When a drive tray's latch lets go, its handle must jump out far enough for a finger. This spring moves it.

- It sits round a 2.44 mm pin, inside the handle's hollow hub. The hollow is 5.2 high and reaches 4.9 to the left of the pin's axis and 2.3 to the right.
- One end presses on the handle's plate, 4.6 in front of the axis; the other on the bezel's floor, 3.1 behind it.
- The handle turns 60° from closed to open, and the spring must still press when it is open.
- Closed, it should give 10 N mm or more.
- Server aisle, indoors. Yearly need: 500,000.

A torsion spring fits round the pin and needs no room of its own. It is coiled from 0.5 mm stainless spring wire, type 301.

The mean diameter is 3.3 mm. With the handle closed, the 2.8 mm bore still clears the pin by 0.18 mm all round. About 7.4 turns at 0.56 mm pitch stand 4.6 mm high in the 5.2 mm hollow, with a little air between turns so they don't rub. Both legs are 5 mm long, and their angles follow from the two faces they rest on.

The rate is E d⁴ / (64 D n) = 7.6 N mm per radian. The spring is wound so that 30° remains when the handle is wide open, which gives 4 N mm there. Closed, at 90°, it gives 12 N mm. Bending stress is then 32 × 12 / (π × 0.5³) = 980 MPa, which needs hard spring wire.

The model, in CadQuery:

```python
"""Lever spring, drawn wound up as it sits with the handle closed. It is coiled with its legs 90° further apart."""

import cadquery as cq
import math

pivot_y = 7
hub_room_y = 10.1
lever_t = 2.4
torsion_wire = 0.5
torsion_r = 1.65
torsion_turns = 7
torsion_pitch = 0.56
torsion_leg = 5
back = lever_t - pivot_y                                 # the lever's back, from the pivot
torsion_angles = [math.degrees(math.asin((reach - torsion_wire / 2) / math.hypot(torsion_leg, torsion_r))
                               - math.atan2(torsion_r, torsion_leg))
                  for reach in (-back, hub_room_y - pivot_y)]
torsion_wrap = 360 * torsion_turns + 180 - sum(torsion_angles)


def torsion_path():
    """The lever spring's wire about the pivot: the leg on the lever, the coils, the leg on the bezel."""
    height = torsion_pitch * torsion_wrap / 360
    coils = cq.Wire.makeHelix(torsion_pitch, height, torsion_r, center=cq.Vector(0, 0, -height / 2))
    coils = coils.rotate(cq.Vector(0, 0, 0), cq.Vector(0, 0, 1), torsion_angles[0] - 90)
    legs = [cq.Vector(torsion_leg * math.cos(angle), torsion_leg * math.sin(angle), 0)
            for angle in (math.radians(torsion_angles[0] + turn) for turn in (0, torsion_wrap))]
    start, end = coils.startPoint(), coils.endPoint()
    return cq.Wire.assembleEdges([
        cq.Edge.makeLine(start - legs[0], start),
        *coils.Edges(),
        cq.Edge.makeLine(end, end + legs[1]),
    ])


path = torsion_path()
spring = (
    cq.Workplane(cq.Plane(origin=path.startPoint(), normal=path.tangentAt(0)))
    .circle(torsion_wire / 2)
    .sweep(path, transition="transformed")
)

result = spring
```
